A prosthetic thumb plugs into this piece, and the wearer's other hand swings both to a new grip.

Datum is the middle of the thumb's tenon at its shoulder; ahead is toward the thumb tip, up toward its back. The tenon is round-ended, 9.94 by 4.94 mm and 4.8 long, with a 3.1 mm recess underneath, 2.4 mm from the shoulder. The thumb must come off with one tool.

The swing axis is vertical, 10 mm behind the datum, on an M3 screw. Friction faces 8.5 mm across clamp you there with 350 N, from 1 to 7.5 mm above the datum. The bracket's flat foot stands 6 mm behind the axis and spans 1 to 13 mm to its right. It must stop the swing at -5 and +90 degrees.

Motor leads pass in a 2.94 mm bush with a 4.44 mm flange, 4.2 mm left and 9.3 up; they come out sideways, plug on. Worst load: 50 N upward, 80 mm ahead. 100 a year, in sweat.

At 100 a year I mill it from 7075-T6 and nickel-plate it against sweat.

A 5 mm plate takes the tenon in a slot of 10 by 5 mm. An M3 set screw from below enters the tenon's recess, through 3.6 mm of thread, and is the one screw that frees the thumb.

Behind the plate a 9 mm barrel, 6.5 mm high, fills the room between the friction faces. Its neck flares into the plate with 1.6 mm radii. The weakest section is at the 3.1 mm pivot hole: 50 N x 90 mm / ((9 - 3.1) x 6.5² / 6) = 108 MPa, under a quarter of the alloy's yield.

Two round noses, 2.6 mm wide, stand out from the barrel. They reach 8.1 mm from the axis, past the foot's face at 6 mm, and their angles set the two ends of the swing.

The lead hole is 3 mm with a seat for the flange, and a 1.8 mm slot opens it to the side.

The model, in CadQuery:

```python
"""Thumb base. A finger base with a barrel on its back; two noses on the barrel meet the bracket's foot at the ends of the swing.

The origin is on the thumb's knuckle axis, 12 mm ahead of the brief's datum and 1.5 mm above it; x runs ahead, y left and z up, and the swing counts positive to the left."""

import math
import cadquery as cq

SWIVEL_RANGE = (-5, 90)
BACK = -12
TENON_W = 10
TENON_H = 5
TENON_Z = -1.5
BASE_W, BASE_T, BASE_Z, BASE_CHAMFER, BASE_R = 16, 5, (-7.6, 15.4), 2, 4
BASE_BACK = BACK - BASE_T
LOCK_X = BACK - 2.4
WIRE_HOLE, WIRE_HOLE_D, WIRE_SLOT = (4.2, 7.8), 3, 1.8
LEAD_SEAT_D = 4.5
LEAD_SEAT_L = 1
SWIVEL_X = -22
BARREL_R = 4.5
BARREL_Z = (-0.5, 6)
PIVOT_HOLE = 3.1
FOOT_X = -31.5
FOOT_T = 3.5
FOOT_Y = (-13, -1)
STOP_R = 6.8
STOP_W = 2.6


def make_finger_base():
    back = cq.Workplane("YZ", origin=(BASE_BACK, 0, 0))
    base = (
        back.center(0, sum(BASE_Z) / 2)
        .rect(BASE_W, BASE_Z[1] - BASE_Z[0])
        .extrude(BASE_T)
        .edges("|X and >Z")
        .fillet(BASE_R)
    )
    corners = (
        cq.Workplane("XY")
        .pushPoints([(BASE_BACK, s * BASE_W / 2) for s in (-1, 1)])
        .polygon(4, 2 * BASE_CHAMFER)
        .extrude(20, both=True)
    )
    tenon = back.center(0, TENON_Z).slot2D(TENON_W, TENON_H).extrude(BASE_T)
    mouth = cq.selectors.BoxSelector(
        (BACK - 0.1, -TENON_W / 2 - 0.1, TENON_Z - TENON_H / 2 - 0.1),
        (BACK + 0.1, TENON_W / 2 + 0.1, TENON_Z + TENON_H / 2 + 0.1),
    )
    base = base.cut(corners).cut(tenon).faces(">X").edges(mouth).chamfer(0.3)

    wire_hole = back.center(*WIRE_HOLE).circle(WIRE_HOLE_D / 2).extrude(BASE_T)
    # the leads lift out sideways, with their plug on
    wire_slot = (
        back.center(WIRE_HOLE[0] + BASE_W / 2, WIRE_HOLE[1])
        .rect(BASE_W, WIRE_SLOT)
        .extrude(BASE_T)
    )
    lead_seat = (
        cq.Workplane("YZ", origin=(BACK, 0, 0))
        .center(*WIRE_HOLE)
        .circle(LEAD_SEAT_D / 2)
        .extrude(-LEAD_SEAT_L)
    )
    # M3: one screw frees the digit
    lock = cq.Workplane("XY", origin=(LOCK_X, 0, TENON_Z)).circle(3 / 2).extrude(-10)
    return base.cut(wire_hole).cut(wire_slot).cut(lead_seat).cut(lock)


opposed = 180 + math.degrees(math.acos((SWIVEL_X - FOOT_X - FOOT_T - STOP_W / 2) / STOP_R)) - SWIVEL_RANGE[0]
lateral = 180 - math.degrees(math.asin((FOOT_Y[1] + STOP_W / 2) / STOP_R)) - SWIVEL_RANGE[1]
barrel_h = BARREL_Z[1] - BARREL_Z[0]
floor = cq.Workplane("XY", origin=(0, 0, BARREL_Z[0]))
swivel = cq.Workplane("XY", origin=(SWIVEL_X, 0, BARREL_Z[0]))

sides = (
    floor.pushPoints([(BASE_BACK - 5, s * (BARREL_R + 5)) for s in (-1, 1)])
    .rect(10, 10)
    .extrude(barrel_h)
    .edges("|Z")
    .fillet(1.6)
)
barrel = (
    floor.center((SWIVEL_X + BASE_BACK) / 2, 0)
    .rect(BASE_BACK - SWIVEL_X, 2 * (BARREL_R + 1.4))
    .extrude(barrel_h)
    .cut(sides)
    .union(swivel.circle(BARREL_R).extrude(barrel_h))
)
for turn in (opposed, lateral):
    nose = (
        swivel.transformed(rotate=(0, 0, turn))
        .center(STOP_R / 2, 0)
        .slot2D(STOP_R + STOP_W, STOP_W)
        .extrude(barrel_h)
    )
    barrel = barrel.union(nose)
barrel = barrel.cut(swivel.circle(PIVOT_HOLE / 2).extrude(barrel_h))

result = make_finger_base().union(barrel)
```
